This piece carries the soft pad with which a robot brushes flowers, and is pushed and tilted by three links. With z = 0 in the plane of the ball centres and z forward, the links end in 6 mm balls of PA12 at 11.4 mm from the axis, 120° apart; a retainer 32 mm across and 2 mm thick covers the balls from behind and has a 2.5 mm hole on the axis. A felt pad, 29 mm across, is glued on in front. Each ball pushes with up to 26 N when a servo stalls, and must swivel freely without grease in humid air; twelve are needed a year.

Free swivelling without grease points to nylon, and the three ball seats point to powder printing, which forms them without supports. I print the tip in PA12.

It is a disc 32 mm across, like its retainer, and 5.5 mm thick. Three half-round seats of 3.12 mm radius hold the front halves of the balls with 0.12 mm of play, and about 2.4 mm of material remains in front of each. Because of the play a ball touches only a patch of its seat. The two radii act like one ball of 3 × 3.12 / 0.12 = 78 mm on a flat, and two pieces of PA12 of 1700 MPa have a joint stiffness of 1700 / (2 × (1 − 0.4²)) = 1010 MPa. At 26 N the patch's radius is then ∛(3 × 26 × 78 / (4 × 1010)) = 1.15 mm, and the pressure 26 / (π × 1.15²) = about 6 MPa, with 9 MPa in the middle. PA12 yields at about 45 MPa, so a stall does not dent the seat. Nylon wears faster on nylon than on steel, but only a stall presses so hard, so wear should be slow.

One 2.2 × 6.5 mm tapping screw on the axis draws the retainer on. It bites 4.5 mm into a 1.8 mm hole and stops short of the felt. The front edge has a 1 mm chamfer, which leaves a flat 30 mm across for the 29 mm pad.

The model, in CadQuery:

```python
"""Tip."""

from math import cos, radians, sin
import cadquery as cq

tool_servo = (36, 24, 24)
tool_servo_y = -17
tool_servo_face = tool_servo_y + tool_servo[2] / 2
crank_t = 3
crank_y = tool_servo_face + 3
link_t = 4
ball_d = 6
ball_r = 11
link_y = crank_y + crank_t + link_t / 2
tip_d = 32
tip_t = 5.5
legs = (0, 120, 240)


def turned(point, angle):
    x, y = point
    return (x * cos(radians(angle)) - y * sin(radians(angle)), x * sin(radians(angle)) + y * cos(radians(angle)))


ball_spots = [turned((ball_r, -link_y), leg) for leg in legs]


def make_tip():
    """z is the tool's axis; the balls' centres lie at z = 0."""
    balls = cq.Workplane("XY").pushPoints(ball_spots).sphere(ball_d / 2 + 0.12)
    return (
        cq.Workplane("XY")
        .circle(tip_d / 2)
        .extrude(tip_t)
        .faces(">Z")
        .edges()
        .chamfer(1)
        .cut(balls)
        .faces(">Z")
        .workplane(origin=(0, 0, tip_t))
        .hole(1.8)
    )


result = make_tip()
```
